A transformer's 400 V coil is wound from copper foil on this tube, which stays in the coil and separates it from the earthed core limb.

Radii and distances are from the limb's axis:

- The foil's first turn has an inside radius of 137 mm.
- On one side a straight copper lead, 60 mm wide and 10 mm thick, lies under the foil. Its back is flat, at 123.5 mm.
- The coil is 720 mm high, and the foil covers the middle 690 mm.
- The finished coil is lowered over the limb. Guides on the limb reach out to a radius of 133.6 mm. Facing the lead, the limb itself reaches 120.3 mm.
- Test voltage between coil and core: 3 kV.
- A closed turn round the limb sees 14.4 V.
- The coil may run 100 K above the room.
- Three per transformer, 900 a year.

The tube has to insulate, stand the heat and take the shape of the coil's bore, lead included. I wind it from aramid sheet, which cures with the rest of the coil into one body. A metal tube would close a turn at 14.4 V.

Its outline is a circle with one flat. The circle's outside radius of 137 mm carries the foil. The flat, at 123.5 mm, makes a pocket for the lead, which would otherwise push the foil outward by its full 10 mm.

The wall is 2 mm. The 3 kV test then puts 1.5 kV/mm on it, which is modest for solid insulation. The bore comes to 135 mm, and 121.5 mm at the flat, so the coil passes the guides with 1.4 mm to spare and the limb with 1.2 mm. A wall of 3.5 mm would no longer go over either.

The tube runs the coil's full 720 mm, so it extends 15 mm past the foil at each end.

CAD program (CadQuery, mm):

```python
"""LV former."""

import math
import cadquery as cq

COIL_0, COIL_1 = 350, 1070
COIL_H = COIL_1 - COIL_0
INNER_PACK = (137, 144)
FORMER_T = 2
START_R = 123.5


def flatted_circle(r, flat):
    y = math.sqrt(r**2 - flat**2)
    return (
        cq.Workplane("XY")
        .moveTo(flat, y)
        .threePointArc((-r, 0), (flat, -y))
        .close()
    )


def make_lv_former():
    r, flat = INNER_PACK[0] - FORMER_T, START_R - FORMER_T
    bore = flatted_circle(r, flat).extrude(COIL_H)
    return flatted_circle(r, flat).offset2D(FORMER_T).extrude(COIL_H).cut(bore)


result = make_lv_former()
```
